This part turns with the pan shaft of a camera head. It tells the controller which way the head is turned, and it stops the head just past its range of 170° each way. Positions are for the head facing ahead, from the shaft's axis.

- Shaft: 20 mm, with a flat 9 mm from the axis, facing -y. The part sits against a pulley hub 32 mm across.
- Light barrier: its beam crosses at (0, 23.5), in a slot 5.3 mm wide that passes anything up to a radius of 31 mm. The beam must change state as the head passes straight ahead, and stay covered on one side and free on the other.
- Fixed stop pin: 4 mm, at (-28, 0). The head must stop at 172° each way.
- Torque against the stop: 1 N m.
- 200 needed a year.

One flat piece can do both jobs, so the flag is laser cut from 2.28 mm aluminium sheet and tumbled. That thickness leaves 1.5 mm on each side in the barrier's slot.

It is a half moon of 25.5 mm radius, which covers the beam by 2 mm. Its straight edge lies on the beam when the head faces ahead. The sensor therefore reads "left" or "right" at any angle, and homing knows at once which way to turn. A narrow tab would have to be searched for.

A lug opposite the pin reaches out to 30 mm. At 172° the pin's centre is 28 x sin 8° = 3.9 mm off the lug's middle. Less the pin's radius, that makes the lug 1.9 mm to each side. At 1 N m the pin pushes with 36 N, about 16 MPa at the lug's root.

The D-shaped bore, 0.1 mm larger than the shaft all round, sets the angle only roughly. The shaft's flat is 8.7 mm wide, so the loose flag can turn up to 2.8° each way, more than the 2° between range and stop. It is therefore turned to the middle of this play before it is bonded to the pulley's hub, and the bond holds it there.

The part in CadQuery (millimetres):

```python
"""Pan flag. A half moon that breaks the sensor's beam while the head is turned to one side, so that homing knows which way to turn. Its lug is the pan's stop."""

import math
import cadquery as cq

THIN = 2.28
DOWEL_D = 4
PAN_BEARING = (20, 32, 7)
PAN_RANGE = 170
PAN_FLAT = PAN_BEARING[0] / 2 - 1
PAN_FLAG_R, PAN_STOP_R, PAN_STOP = 25.5, 28, PAN_RANGE + 2  # the flag's lug meets a pin just past the range
GT2 = (2, 6, 0.25, 0.38, 0.7, 1.0)
PULLEYS = {"Pan pulley": (GT2, 80, 20, 32, 7, 4)}


lug = PAN_STOP_R * math.sin(math.radians(PAN_STOP)) - DOWEL_D / 2
stop = (
    cq.Workplane("XY")
    .box(PAN_STOP_R + DOWEL_D / 2, 2 * lug, THIN, centered=(False, True, False))
    .edges("|Z and >X")
    .fillet(1)
)

hole_r, hole_flat = PAN_BEARING[0] / 2 + 0.1, PAN_FLAT + 0.1
half_chord = math.sqrt(hole_r**2 - hole_flat**2)
hole = (
    cq.Workplane("XY")
    .moveTo(-half_chord, -hole_flat)
    .threePointArc((0, hole_r), (half_chord, -hole_flat))
    .close()
    .extrude(THIN)
)

flag = (
    cq.Workplane("XY")
    .moveTo(0, -PAN_FLAG_R)
    .threePointArc((PAN_FLAG_R, 0), (0, PAN_FLAG_R))
    .close()
    .extrude(THIN)
    .union(cq.Workplane("XY").circle(PULLEYS["Pan pulley"][3] / 2).extrude(THIN))
    .union(stop)
    .cut(hole)
)

result = flag
```
